Job: the long side wall of the saddle that carries an airship's gondola under its belly. It closes the saddle, ties deck and ribs together and anchors the safety lines.

Datum is the middle of the deck's length, at its underside; x is lengthwise, z up.
- Deck: 3 mm thick, 560 mm long, with 24 mm wide tabs at x = 0, ±120 and ±220.
- Four ribs, 3 mm thick, at x = ±58 and ±278.5, each with a 24 mm high tab centred at z = 55.
- The belly's film passes over the wall at z = 113.
- Two 1.5 mm safety lines leave each wall outwards and slightly upwards, near x = ±250.

If the main fixing peels, one line may take the whole 70 N. Weight matters, and the film must not be cut. Four a year, indoors.

This is a flat wall with slots, so I laser-cut it from 3 mm plywood: light, stiff and easy to glue, with no tooling.

It is 560 mm long and 107 mm high, which stops the upper edge about 6 mm below the film. That gap doesn't protect the film when it hangs limp or the main fixing peels: it can then sag onto the upper edge, and a bare laser-cut edge with two square corners could cut it. So both upper corners are rounded to 3 mm, and soft self-adhesive polyurethane tape, 20 mm wide, 0.3 mm thick and 580 mm long, covers the upper edge from end to end and both corners. It lies over the 3 mm edge and 17 mm down the outer face, slit where it turns the corners. That ends it 3 mm above the line holes and leaves the inner face bare for the ribs' glue. The tab slots have 0.3 mm of play for paint and glue. The deck's slots open at the lower edge and the end ribs' slots at the ends, because those neighbours sit right at the border. The two middle ribs get closed slots. Once glued, deck, ribs and walls form a box.

Each safety line has a 4 mm hole at x = ±250, z = 85. A line that carries the gondola alone pulls upwards, so the wood above the hole matters: 20 mm remains. At 70 N the shear is 70 / (2 × 20 × 3) = 0.6 MPa, and the bearing pressure under the 1.5 mm line is 70 / (1.5 × 3) = 16 MPa. Plywood carries both.

The model, in build123d:

```python
"""Saddle side. Sketch x is lengthwise, sketch y up; the datum, the deck's underside, is at y = DECK_Z."""

from build123d import *

PLY, SLOT_PLAY, TAB = 3, 0.3, 24
DECK_Z = 100
SADDLE_LENGTH = 560
SADDLE_TOP = 207
TOP_CORNER = 3  # the film can sag onto the upper edge; soft tape, left off here, covers it and both corners
RIB_X = (-(SADDLE_LENGTH - PLY) / 2, -58, 58, (SADDLE_LENGTH - PLY) / 2)
RIB_TAB_Z = 155
DECK_TAB_X = (-220, -120, 0, 120, 220)
LINE_HOLE_D, LINE_HOLE_X, LINE_HOLE_Z = 4, 250, 185  # for the safety lines
BOTH = (-1, 1)

with BuildPart() as side:
    with BuildSketch() as outline:
        with Locations((0, DECK_Z)):
            Rectangle(SADDLE_LENGTH, SADDLE_TOP - DECK_Z, align=(Align.CENTER, Align.MIN))
        fillet(outline.vertices().group_by(Axis.Y)[-1], TOP_CORNER)
        with Locations(*[(x, DECK_Z + (PLY - SLOT_PLAY) / 2) for x in DECK_TAB_X]):
            Rectangle(TAB + SLOT_PLAY, PLY + SLOT_PLAY, mode=Mode.SUBTRACT)
        with Locations(*[(x, RIB_TAB_Z) for x in RIB_X]):
            Rectangle(PLY + SLOT_PLAY, TAB + SLOT_PLAY, mode=Mode.SUBTRACT)
        with Locations(*[(s * LINE_HOLE_X, LINE_HOLE_Z) for s in BOTH]):
            Circle(LINE_HOLE_D / 2, mode=Mode.SUBTRACT)
    extrude(amount=PLY)

result = side.part
```
